- Closes a motor's terminal box against coolant splash, and comes off whenever the motor is wired.
- The box's rim is 114 mm square with corners of 20 radius.
- Four M4 nuts inside the box, at ±42.5 and ±22 from its centre, have their seats 2 mm above the rim; the lid lands there, and is earthed through its screws. A copper sealing ring, 4 x 8 x 1, lies under each screw's head.
- A foam strip, 3.5 wide and 3 thick, runs round the edge, and is squeezed to 2 with about 0.1 MPa.
- 400 a year.

Hard stops set the foam's squeeze, so the lid only has to stay flat between them and the edge. The foam covers about 1,440 mm2 and pushes with some 140 N in all, 36 N a screw. Flat 1.5 mm DC01 is enough for that, and needs no folded edge.

The outline copies the rim: 114 square with 20 corners, so the foam's outer edge, lid and rim line up. Four 4.5 holes pass the M4 screws and allow for the nuts' positions. They lie inside the foam, so it is the copper rings that keep splash out of them, and no screw goes in without its ring.

A laser cuts outline and holes in one go, without a tool. The sheet is deburred and painted, and the screws' seats are masked, since bare metal there carries the earth.

CAD program (build123d, mm):

```python
"""Box lid."""

from build123d import *

CLEAR = {2.5: 3.1, 3: 3.4, 4: 4.5, 5: 5.5, 6: 6.6}
BOX = 104
BOX_T = 1.5
BOX_CORNER = 15
BOX_RIM = 5
LUG_HOLE = 8
LUG_PITCH = 44
LID_SCREW_X = BOX / 2 - BOX_T - LUG_HOLE


def rounded_square(side, radius, z=0):
    with BuildSketch(Plane.XY.offset(z)) as square:
        RectangleRounded(side, side, radius)
    return square.sketch


LID_SCREWS = [(x * LID_SCREW_X, y * LUG_PITCH / 2) for x in (-1, 1) for y in (-1, 1)]


def rim_outline():
    return rounded_square(BOX + 2 * BOX_RIM, BOX_CORNER + BOX_RIM)


with BuildPart() as lid:
    extrude(rim_outline(), BOX_T)
    with Locations(*LID_SCREWS):
        Hole(CLEAR[4] / 2)

result = lid.part
```
